This cover closes the front of a small indoor vehicle between its lower skirt and the open slot of a laser scanner, and ten are needed a year. With heights from the floor, widths from the middle and lengths ahead of the front axle, the skirt's top is at 135 mm, 182 mm wide to each side and 79 mm ahead; the side frames begin 10 mm ahead; a base plate with its top at 173 mm can take screws from below at 110 mm to each side, 44 mm ahead; and wheel arches of 88 mm radius stand about the axle, 76 mm high, from 140 mm outward. The scanner, 50 mm square and centred 44 mm ahead, looks out above 216 mm; a 2 mm slot floor in two halves has its top at 206 mm, and corner lamps show between 141 and 172 mm to each side, up to 162 mm.

It is a low wall round three sides, with cutouts and bosses, and carries almost nothing. At ten a year I print it in ABS with 3 mm walls, then fill, sand and paint it.

The wall rises from a 0.5 mm seam over the skirt to 210 mm, which is 6 mm under the scanner's window. The front is bowed by 14 mm and the corners have a radius of 30 mm. At the top a rim 4 mm thick reaches 2.5 mm inward. The slot's floor halves are bonded up against it from below, so their outer edges are hidden.

Each wheel arch passes with 0.5 mm to spare. The lamp openings are notches, open at the lower edge.

Two bosses stand on the base plate. Each takes a melted-in M4 insert in a hole 10 mm deep, so the screws come from below and none shows outside.

CAD program (build123d, mm):

```python
"""Deck cover. The origin is on the floor midway between the axles, 130 mm behind the front one; x runs across, y to the rear and z up."""

import math
from build123d import *

WIDTH = 395
HEIGHT = 560
WALL = 3
GAP = 0.5
INSERT_HOLE = 5
WHEEL_R = 76
AXLE_Y = 130
BASE_Z = (165, 173)
SKIRT_Z = (15, 135)
ARCH_R = 88
ARCH_X = 140
DECK_TOP, DECK_PLAN, DECK_RIM, DECK_BOSS = 210, (182, -205, -30, 14, 4), 5.5, (110, -174)
MARKER_X = (141, 172)
MARKER_Z = (136, 162)
FRAME_Y = (-140, -120)
HOOD_CORNER = 30
SEAM_Y = -104
DOWN = (0, 0, -1)
SIDES = (1, -1)
ON_TOP, BELOW = (Align.CENTER, Align.CENTER, Align.MIN), (Align.CENTER, Align.CENTER, Align.MAX)
CUT = Mode.SUBTRACT


def span(middle, size):
    return (middle - size / 2, middle + size / 2)


def both(half):
    return (-half, half)


def seats(points, out):
    """Places whose z stands out of a face."""
    return [Plane(p, z_dir=out).location for p in points]


def block(x, y, z, mode=Mode.ADD):
    with Locations((sum(x) / 2, sum(y) / 2, sum(z) / 2)):
        Box(abs(x[1] - x[0]), abs(y[1] - y[0]), abs(z[1] - z[0]), mode=mode)


def bosses(points, out, d, height, mode=Mode.ADD):
    with Locations(*seats(points, out)):
        Cylinder(d / 2, height, align=ON_TOP, mode=mode)


def holes(points, out, d, depth, lead=0):
    """Holes into a face, with a lead-in chamfer or countersink of that depth."""
    with Locations(*seats(points, out)):
        Cylinder(d / 2, depth, align=BELOW, mode=CUT)
        if lead:
            Cone(d / 2, d / 2 + lead, lead, align=BELOW, mode=CUT)


def rear_face(y):
    """An upright plane across the robot, with x and z as they are; it extrudes forward."""
    return Plane.XZ.offset(-y)


def window(plane, at, w, h, r):
    with BuildSketch(plane) as sketch:
        with Locations(at):
            SlotOverall(max(w, h), min(w, h), rotation=90 * (h > w)) if 2 * r >= min(w, h) else RectangleRounded(w, h, r)
    return sketch.sketch


AXLES = (-AXLE_Y, AXLE_Y)


def level(points, z, at=(0, 0)):
    return [(at[0] + x, at[1] + y, z) for x, y in points]


def pair(x, other):
    return [(s * x, other) for s in SIDES]


def bowed_plan(z, half, front, back, bow, back_bow, inset=0, draft=0):
    front, back = front + inset, back - inset
    fore, aft = (half - inset + (y - SEAM_Y) * math.tan(math.radians(draft)) for y in (front + bow, back - back_bow))
    with BuildSketch(Plane.XY.offset(z)) as sketch:
        with BuildLine():
            ThreePointArc((-fore, front + bow), (0, front), (fore, front + bow))
            Line((fore, front + bow), (aft, back - back_bow))
            ThreePointArc((aft, back - back_bow), (0, back), (-aft, back - back_bow))
            Line((-aft, back - back_bow), (-fore, front + bow))
        make_face()
        fillet(sketch.vertices(), HOOD_CORNER - inset)
    return sketch.sketch


def deck_prism(inset, z0, z1):
    with BuildPart() as part:
        extrude(bowed_plan(z0, *DECK_PLAN, inset), z1 - z0)
    return part.part


def arch_clearance():
    """What the wheel arches take out of the covers above them."""
    for s in SIDES:
        bosses([(s * (ARCH_X - GAP), y, WHEEL_R) for y in AXLES], (s, 0, 0), 2 * (ARCH_R + GAP), 60, CUT)


z0 = SKIRT_Z[1] + GAP
x, y = DECK_BOSS
outside, room, mouth = deck_prism(0, z0, DECK_TOP), deck_prism(WALL, z0, DECK_TOP - 4), deck_prism(DECK_RIM, z0, DECK_TOP)
with BuildPart() as part:
    add(outside)
    fillet(part.faces().sort_by(Axis.Z)[-1].edges(), 2)
    add(room, mode=CUT)
    add(mouth, mode=CUT)
    block(both(WIDTH), (FRAME_Y[0] - GAP, 0), (0, HEIGHT), CUT)
    arch_clearance()
    for s in SIDES:
        block(span(s * x, 14), (-197.5, y + 7), (BASE_Z[1], BASE_Z[1] + 14))
        extrude(window(rear_face(-165), (s * sum(MARKER_X) / 2, MARKER_Z[0]), MARKER_X[1] - MARKER_X[0], 2 * (MARKER_Z[1] - MARKER_Z[0]), 3), 50, mode=CUT)
    holes(level(pair(x, y), BASE_Z[1]), DOWN, INSERT_HOLE, 10)

result = max(part.solids(), key=lambda solid: solid.volume)
```
